We need the piece that keeps a motorised desk stand from slipping. It goes under a flat ABS foot of 44.2 mm radius; take the foot's underside and centre as datum. Four finger notches of 8 mm radius, centred 44 mm out and 90 degrees apart, must stay open. A central tripod boss, 14 mm in radius at its root, stands 0.7 mm below the datum. It must not touch a flat table, yet tripod plates up to 60 mm across must reach it. The stand weighs 2.6 N alone and 5 N with a phone, and its motor can twist the foot with 0.034 N·m. Taps on the phone try to tip it, so support it as far out as you can. Keep it low, since the gap under the stand shows. Indoor desks; 50,000 a year.

Grip decides the material. At a mean radius of about 38 mm, 0.034 N·m under 2.6 N asks a friction of 0.034 / (2.6 × 0.038) = 0.34, which rubber gives on a desk. Self-adhesive EPDM sheet, die cut, needs no mould and no separate glue.

The ring is 1 mm thick, so the boss stays 0.3 mm off the table and little gap shows. Its outer radius is 43.5 mm, just inside the foot's edge, for the widest stance. The inner radius of 32 mm leaves a 64 mm opening, through which a 60 mm tripod plate reaches the boss.

The notches are cut at 8.4 mm radius, 0.4 mm behind the foot's own, so fingers meet the foot and do not peel the rubber. A strip 3.6 mm wide remains inside each notch and keeps the ring in one piece for sticking. The corners beside the notches are rounded by 1.2 mm.

The model, in CadQuery:

```python
"""Sole ring. Origin: on the table, under the foot's centre; z points up, and the foot's underside lies at z = 1."""

import cadquery as cq

GRIP_R, GRIP_AT = 8, 44  # four notches in the rim: fingers turn the foot onto a tripod by them
SOLE_R, SOLE_T, SOLE_INSET = (32, 43.5), 1, 0.4
BAY_TURN = 45


def notched_disc(radius, notch, thickness):
    """A disc with the outline of the foot's sole, with the four finger notches."""
    grips = (
        cq.Workplane("XY")
        .polarArray(GRIP_AT, BAY_TURN, 360, 4)
        .circle(notch)
        .extrude(thickness)
    )
    return (
        cq.Workplane("XY")
        .circle(radius)
        .extrude(thickness)
        .cut(grips)
        .edges("|Z")
        .filter(lambda e: min(abs(e.Center().x), abs(e.Center().y)) > notch)
        .fillet(1.2)
    )


result = (
    notched_disc(SOLE_R[1], GRIP_R + SOLE_INSET, SOLE_T)
    .faces(">Z")
    .workplane(origin=(0, 0, SOLE_T))
    .hole(2 * SOLE_R[0])
)
```
